If the shoulder of our robot runs past its range, a cast lug on the moving link must meet something that takes the blow. Design that buffer; one sits at each end of travel, so 1,600 a year.

It is glued to an upright steel face, 36 mm high, reaching from 58.7 to 71.7 mm from the shoulder axis. The lug should touch when its flat flank is parallel to that face and 12 mm away. The flat of the flank ends 68.7 mm from the axis, a 1.5 mm round leads on to the lug's tip at 70.7 mm, and a 4.5 mm fillet joins its root to a neck of 57.5 mm radius. All this sits in a round recess of 71.5 mm radius, whose wall the steel face just runs into, with a rubber wiper 0.5 mm above the steel face and screw heads 2 mm below it.

From first touch the lug may travel 5.7 mm before castings collide. A crash at full speed brings up to 200 J. More often the motor just stalls against the buffer with 300 N m, and that must leave no mark. Grease and oil mist are present.

Two loads set this piece. A stall gives 300 / 0.0647 = 4.6 kN, which must spring back; the crash has to be absorbed in 5.7 mm, which calls for a high and steady force.

Solid PA6 can do both, with a bevel that clears the lug's root fillet. A block 12 mm wide, 12 mm thick and 36 mm high has 432 mm² of section. The stall presses it with about 11 MPa on average, and with 20 MPa under the 6.4 mm of flat flank that bears on it. In a fast blow it crushes at about 85 MPa, or 37 kN, and 37 kN × 5.7 mm = 210 J. The bevel and the lug's rounded tip take some 16 J off, which leaves 194, just short of 200. Nor does the force stay steady. The gap between neck and recess is only 14 mm wide; the pad fills it after about 2 mm and must then squeeze out above, below and past the lug, so the force climbs well over 37 kN. That should make up the missing 6 J, but lug and steel face have to stand it. So it needs a drop test between such walls, with the force measured. A crushed pad is replaced, and the shoulder's reduction gear with it.

The block fills the height of the steel face and ends flush with the lug's tip. One long edge, the inner one on the struck side, has a bevel 3.6 mm wide on the struck face and 1.8 mm deep, to give room to the lug's root fillet, which reaches 3.3 mm over the pad. A plain 1.5 mm bevel is too small: the fillet meets its edge 0.4 mm before the flank arrives. A stall would then rest on a strip under 3 mm wide, at nearly 50 MPa, and dent it.

The section is constant, so pads are simply sawn from bevelled strip.

CAD program (build123d, mm):

```python
"""Shoulder pad. Solid polyamide, which springs back from the drive's stall and crushes at 85 MPa in a fast blow; it is then renewed together with the shoulder's reduction gear.
It lies on its glued face, z = 0, with the struck face up. +X points away from the shoulder axis, which is at x = -64.7, and Y runs along the pad's upright height"""

from build123d import *

def across(points, reach=150):
    """A side view (x, z), drawn out to both sides."""
    return Solid.extrude(Face(Wire.make_polygon([(x, -reach, z) for x, z in points])), (0, 2 * reach, 0))


PAD_THICK = 12
SHOULDER_PAD = (12, 36)
PAD_BEVEL = (3.6, 1.8)  # width on the struck face, and depth; it clears the lug's root fillet
SHOULDER_PAD_SECTION = [
    (-SHOULDER_PAD[0] / 2, 0), (SHOULDER_PAD[0] / 2, 0), (SHOULDER_PAD[0] / 2, PAD_THICK),
    (PAD_BEVEL[0] - SHOULDER_PAD[0] / 2, PAD_THICK), (-SHOULDER_PAD[0] / 2, PAD_THICK - PAD_BEVEL[1]),
]

with BuildPart() as pad:
    add(across(SHOULDER_PAD_SECTION, SHOULDER_PAD[1] / 2))

result = pad.part
```
